A robot's camera turns on a ball bearing whose inner ring is 40 mm in the bore, 47 outside and 12 high. This part lies on top of that ring and clamps it against a matching plate below, which has threads wherever this part's clamp screws need them; a fixed ring with a 56 mm bore surrounds it at the same height. The camera's base stands on it with four M3 screws on a 7 mm radius, at 45 degrees to straight ahead, and a 10 N knock acts up to 85 mm above. One per robot, 1,000 a year.

The knock gives 10 N × 85 mm = 0.85 N m, little for a plate held all round by a bearing ring. A flat disc of 1.5 mm 5052, laser-cut and anodised, does it.

Its diameter is 46 mm. It covers 3 mm of the inner ring, stops 0.5 short of that ring's edge, and clears the fixed ring by 5 mm.

I put four M3 clamp screws on an 18.4 mm radius. Their outsides then reach 19.9 mm in a bore of 20, so the screws centre the disc and no turned shoulder is needed. With 3.4 mm holes it sits within 0.3 mm of true.

The camera's screws carry the whole knock, so I give them more thread than the sheet's own three turns. Their holes are 4.2 mm and take clinch nuts from below, whose bodies hang in the bearing's open bore.

The model, in FreeCAD:

```python
"""Upper turret disc."""

import FreeCAD as App
import Part
from FreeCAD import Vector
from math import cos, radians, sin, tau

SHEET = 1.5
CLEAR = {2.5: 2.9, 3: 3.4, 4: 4.5, 6: 6.4}
CLINCH_HOLE = 4.2
TURRET_DISC_D = 46
CLAMP_SCREW_R = 18.4
HORN_SCREW_R = 7


def ring(radius, count, start=0):
    return [(radius * cos(radians(start) + k * tau / count), radius * sin(radians(start) + k * tau / count)) for k in range(count)]


def holes(points, d):
    """Round holes through the sheet."""
    return [Part.makeCylinder(d / 2, SHEET + 2, Vector(x, y, -1)) for x, y in points]


def turret_disc(clamp_d, *patterns):
    disc = Part.makeCylinder(TURRET_DISC_D / 2, SHEET)
    cutters = []
    for pattern in patterns:
        cutters += holes(*pattern)
    cutters += holes(ring(CLAMP_SCREW_R, 4, 45), clamp_d)  # these screws also centre the disc in the bearing's bore
    return disc.cut(cutters)


result = turret_disc(CLEAR[3], (ring(HORN_SCREW_R, 4, 45), CLINCH_HOLE))
Part.show(result)
```
